When power fails, springs squeeze this friction part with 1,440 N between two flat steel plates, and it has to stop a motor shaft from turning under 35 N m. It belongs on a steel disc 4 mm thick and 122 across, with six 6 mm holes on a 102 mm circle. The plates are 156 across with holes of 58 and 84 mm, and they close to 6.5 mm apart. Three posts, 10 mm thick, stand between them on a 140 mm circle and must not be touched. The brake is dry, sees an occasional emergency stop, and drags if its faces aren't parallel. 6,000 a year.

The posts leave 130 mm between their inner sides, so the lining can be 128 across and clear them by 1 mm. A 90 mm hole keeps the friction far out, at a mean radius of 54.5 mm. With phenolic compound at a poor 0.28, two faces hold 1,440 × 2 × 0.0545 × 0.28 = 44 N m. The pressure is 1,440 / 6,470 = 0.22 MPa, which is mild.

I hot-press the compound over the disc in one piece. It runs through the six holes and 3 mm past the rim, so both faces are locked together and don't depend on glue. The outer edge slopes 1.5° both ways from the middle, where the mould parts.

Each face stands 1.25 mm proud of the steel. Both are turned after pressing, flat and parallel, to 6.5 mm overall.

The model, in build123d:

```python
"""Brake lining. Both faces in one moulding over the disc, finished flat and parallel within 0.02."""

from math import cos, hypot, radians, sin, tan
from build123d import *

PIN_DRAFT = 1.5


def turned_by(point, angle):
    x, y = point
    return (x * cos(radians(angle)) - y * sin(radians(angle)), x * sin(radians(angle)) + y * cos(radians(angle)))


def pattern(point, count):
    return [turned_by(point, 360 * k / count) for k in range(count)]


def on_circle(radius, count, start=0):
    return pattern(turned_by((radius, 0), start), count)


def lean(depth, angle):
    """How much a diameter changes over a drafted depth."""
    return 2 * depth * tan(radians(angle))


DISC_D, DISC_T, LINING_D, LINING_T = 122, 4, (90, 128), 1.25  # 1440 N x 2 x 55 mm: 55 N m at a friction of 0.35, 44 at 0.28
LINING_KEYS, LINING_KEY_D = on_circle(51, 6), 6  # the lining is moulded through these holes and round the rim
SPLINE_TEETH, SPLINE_D, SPLINE_W, SPLINE_TAPER = 12, (43, 50), 5.5, 0.6


def half_section(outline):
    with BuildSketch(Plane.XZ) as section:
        Polygon(*[(p[0] / 2, p[1]) for p in outline], align=None)
        for d, z, *rounded in outline:
            if rounded:
                fillet(section.vertices().sort_by_distance((d / 2, z, 0))[0], rounded[0])
    return section.sketch


def spin(outline, mode=Mode.ADD):
    """Revolves an outline; a third number rounds that corner."""
    revolve(half_section(outline), axis=Axis.Z, mode=mode)


def spline_points(play=0, tip_play=0):
    """Twelve teeth with leaning flanks; the hub is smaller by the play, square to each flank, and by more at tips and roots."""
    slope = 2 * SPLINE_TAPER / ((SPLINE_D[1] - SPLINE_D[0]) / 2)
    root, tip, half = SPLINE_D[0] / 2 - tip_play, SPLINE_D[1] / 2 - tip_play, SPLINE_W / 2 + slope * tip_play - play * hypot(1, slope)
    tooth = [(root, -half - SPLINE_TAPER), (tip, SPLINE_TAPER - half), (tip, half - SPLINE_TAPER), (root, half + SPLINE_TAPER)]
    return [turned_by(p, 360 * k / SPLINE_TEETH) for k in range(SPLINE_TEETH) for p in tooth]


SPLINE_R = 1


def spline_outline(play=0, tip_play=0):
    with BuildSketch() as outline:
        Polygon(*spline_points(play, tip_play), align=None)
        fillet(outline.vertices(), SPLINE_R)
    return outline.sketch


def make_brake_disc():
    with BuildPart() as disc:
        with BuildSketch():
            Circle(DISC_D / 2)
            add(spline_outline(), mode=Mode.SUBTRACT)
            with Locations(*LINING_KEYS):
                Circle(LINING_KEY_D / 2, mode=Mode.SUBTRACT)
        extrude(amount=DISC_T)
    return disc.part


stock = 0

skin = LINING_T + stock
edge = LINING_D[1] - lean(DISC_T / 2 + skin, PIN_DRAFT)
with BuildPart() as lining:
    spin([(LINING_D[0], -skin), (edge, -skin), (LINING_D[1], DISC_T / 2), (edge, DISC_T + skin), (LINING_D[0], DISC_T + skin)])
    add(make_brake_disc(), mode=Mode.SUBTRACT)

result = lining.part
```
